Inside a cast housing, a shaft brings engine power from a clutch to a ball joint. It runs at 3,600 rpm, and the clutch slips at 80 N·m. Datum is the front face of the only bearing that holds it endwise.

- Bearing: 6204, bore 20, 14 wide, inner ring 28.6 outside. It lies behind the datum, and the housing's bore just ahead of it is 41 mm.
- Clutch hub: bore 25 with an 8 mm keyway, from 334 to 288 mm ahead of the datum.
- Joint: hexagon socket 17 across flats, from 26 to 46 mm behind it.

Clutch and joint must be free to slide on the shaft, because the housing's length varies. The bearing is sealed and the housing dry. 300 a year.

Only the bearing may fix this shaft endwise, so everything about it starts there. Its seat is 20.01 mm, a light press for the turning inner ring. The ring sits between a 26 mm shoulder and a circlip groove. Ahead of that the shaft stays 26 mm up to the clutch end, where 48 mm is turned to 24.98 with a 32 mm key seat and slides in the hub.

The rear end is milled to a 17 mm hexagon over 20 mm. Both ends stop 2 mm short of the inner ends of their bores, which leaves room for the housing's scatter.

At 80 N·m the hexagon sees about 87 MPa and the 19 mm groove 59 MPa, easy for C45. At 26 mm over a span of 317 mm the shaft would whirl near 31,000 rpm, far above 3,600. It is 376 mm long and turned from bar.

The part in CadQuery (millimetres):

```python
"""Drive shaft: z runs back from its clutch end; the datum, the bearing's front face, is at z = 332."""

import math
import cadquery as cq

KEYS = {19: (6, 3.5, 2.8), 22: (6, 3.5, 2.8), 25: (8, 4, 3.3)}  # DIN 6885: width, depth in shaft and in hub
LEAD_IN = 0.5
SLIP = 0.02
SEAT = 0.01
DRIVE_SHAFT_STEPS = [(25 - SLIP, 48), (26, 332), (20 + SEAT, 346.05), (19, 347.35), (20 - SLIP, 376)]  # held endwise at its bearing, it slides in clutch hub and joint
JOINT_HEX = 17
JOINT_HEX_L = 20

DRIVE_KEY = (22, 32)

# radius and end of each step
(clutch_r, clutch_end), (body_r, body_end), (seat_r, seat_end), (groove_r, groove_end), (joint_r, length) = [
    (d / 2, end) for d, end in DRIVE_SHAFT_STEPS
]

# a lead-in on each outer corner but those of the narrow groove
shaft = (
    cq.Workplane("XZ")
    .polyline([
        (0, 0),
        (clutch_r - LEAD_IN, 0),
        (clutch_r, LEAD_IN),
        (clutch_r, clutch_end),
        (body_r, clutch_end + body_r - clutch_r),
        (body_r, body_end - LEAD_IN),
        (body_r - LEAD_IN, body_end),
        (seat_r, body_end),
        (seat_r, seat_end),
        (groove_r, seat_end),
        (groove_r, groove_end),
        (joint_r, groove_end),
        (joint_r, length - LEAD_IN),
        (joint_r - LEAD_IN, length),
        (0, length),
    ])
    .close()
    .revolve(360, (0, 0, 0), (0, 1, 0))
)

key_middle, key_length = DRIVE_KEY
key_width, key_depth, _ = KEYS[25]
key_seat = (
    cq.Workplane("YZ", origin=(25 / 2 - key_depth, 0, key_middle))
    .slot2D(key_length, key_width, 90)
    .extrude(10)
)

# What the mill takes from a round shaft.
hexagon_flats = (
    cq.Workplane("XY", origin=(0, 0, length - JOINT_HEX_L))
    .circle(20)
    .polygon(6, 2 * JOINT_HEX / math.sqrt(3))
    .extrude(JOINT_HEX_L)
)

result = shaft.cut(key_seat).cut(hexagon_flats)
```
